Coolant must not get in under the cast elbow that brings a motor's power leads out of its housing, which runs warm; 1,500 seals are needed a year. With x along the shaft from the elbow's centre, the elbow's base is 38 mm wide from x = -21 to 17.5, and stands on the housing with a 9 mm square lug, its inner corner rounded to 7 mm, at each rear corner and a toe ahead of x = -22, which hold the rest of the base 0.8 mm off a flat floor; its hollow runs from x = -17 to 12.5 and 15 mm to each side, with its two rear corners cut off at 45 degrees, by 10.5 mm each way, to pass inside the lugs. The seal must also hold down a loose lead bush at x = 4, with a flush flange of 19.8 mm and a 15 mm bore, and leave bare the floor under an 8 mm earth terminal at x = -10.5.

The gap is fixed at 0.8 mm by metal seats, so a 1 mm sheet is squeezed by a fifth however hard the screws are tightened. FKM stands both the warmth and the coolant. A flat shape like this is cut on a steel-rule die.

The outline follows the base and steps round the two lugs with 0.3 mm of play, so that no rubber is caught under a metal seat.

The opening, 27.5 x 17 mm, is smaller than the elbow's hollow. It ends level with the rear of the bush's bore, and the rubber laps the bush's flange by 1.4 mm at each side and 2.4 at the rear, which keeps the bush down. Forward it reaches x = -16 and clears the earth terminal. The narrowest band of rubber, beside the lugs, is 4.9 mm.

CAD program (CadQuery, mm):

```python
"""Elbow gasket."""

import cadquery as cq

BUSH_BORE = 15
GASKET_T = 1
ELBOW_FRONT = -21
ELBOW_BACK = 17.5
ELBOW_W = 38
ELBOW_FLUTE, ELBOW_FLUTE_R = 9, 7  # the rear corners are hollowed down to the screws' lugs
ELBOW_OPENING, ELBOW_OPENING_X, ELBOW_GASKET_PLAY = (27.5, 17), -2.25, 0.3  # of the gasket, which laps the bush's flange


def outline(points):
    """A face through (x, y) corners; a third number rounds that corner."""
    face = cq.Sketch().polygon([p[:2] for p in points + points[:1]])
    for x, y, *radius in points:
        if radius:
            face.reset().vertices(cq.selectors.NearestToPointSelector((x, y, 0))).fillet(radius[0])
    return face.reset()


def both_sides(half):
    """The corners of an outline that is symmetric about x, from those on one side."""
    return half + [(x, -y, *radius) for x, y, *radius in half[::-1]]


def elbow_base(front, beyond, inset, corner):
    """The corners of the base between its lugs and its toe. beyond: how far it passes the sides and the back; inset: how far it keeps off the lugs."""
    x, y = ELBOW_BACK - ELBOW_FLUTE - inset, ELBOW_W / 2 - ELBOW_FLUTE - inset
    return both_sides([(ELBOW_BACK + beyond, y, corner), (x, y, ELBOW_FLUTE_R + inset), (x, ELBOW_W / 2 + beyond, corner), (front, ELBOW_W / 2 + beyond, corner)])


ELBOW_GASKET = elbow_base(ELBOW_FRONT, 0, ELBOW_GASKET_PLAY, 1)

opening = (
    cq.Workplane("XY", origin=(ELBOW_OPENING_X, 0, 0))
    .rect(*ELBOW_OPENING)
    .extrude(GASKET_T)
    .edges("|Z")
    .fillet(BUSH_BORE / 2)
)
gasket = cq.Workplane("XY").placeSketch(outline(ELBOW_GASKET)).extrude(GASKET_T).cut(opening)

result = gasket
```
